An electric actuator lifts a mower's cutting head and pushes with up to 7 kN. At each end its eye, 20 mm wide with a 12.1 mm bore, sits between two 6 mm lugs that stand 22 mm apart and have 12.5 mm openings. Design the pin that joins eye and lugs: it has to allow a slow swing, come out from one side with simple hand tools when the actuator is changed, and survive wet grass and dirt. Each machine has two such joints, which makes 400 pins a year.

Strength comes first, because the gap makes the pin a short beam. With 7 kN spread over the eye and the lugs' centres 28 mm apart, the bending moment is 3.5 kN × (14 − 5) mm = 31.5 N m. On a 12 mm pin that is 186 MPa, which C45 carries. Shear is only 31 MPa.

The pin is turned from bar in one piece. An 18 mm head, 4 mm thick, stops it on one side. On the other, a groove of 10 mm diameter and 1.3 mm width takes a standard E-clip, so pliers are enough to release it.

The groove begins 34.5 mm from the head, and the lugs measure 34 mm over their outer faces. The weakened section thus lies outside the loaded length, and 0.5 mm of play keeps the joint free. The end is chamfered 1 mm to find the bores. Zinc plating protects it.

The model, in OpenSCAD:

```openscad
// Ram pin.

$fn = 96;

ram_pin_d = 12;
ram_gap = 22;
ram_lug_t = 6;
ram_groove_d = 10;  // for a DIN 6799 clip of size 10
ram_play = 0.5;

module ram_pin() {
    r = ram_pin_d / 2;
    g = ram_groove_d / 2;
    grip = ram_gap + 2 * ram_lug_t + ram_play;

    rotate_extrude()
        polygon([
            [0, -4], [8.5, -4], [9, -3.5], [9, 0],
            [r, 0], [r, grip],
            [g, grip], [g, grip + 1.3],
            [r, grip + 1.3], [r, grip + 4],
            [r - 1, grip + 5], [0, grip + 5]
        ]);
}

ram_pin();
```
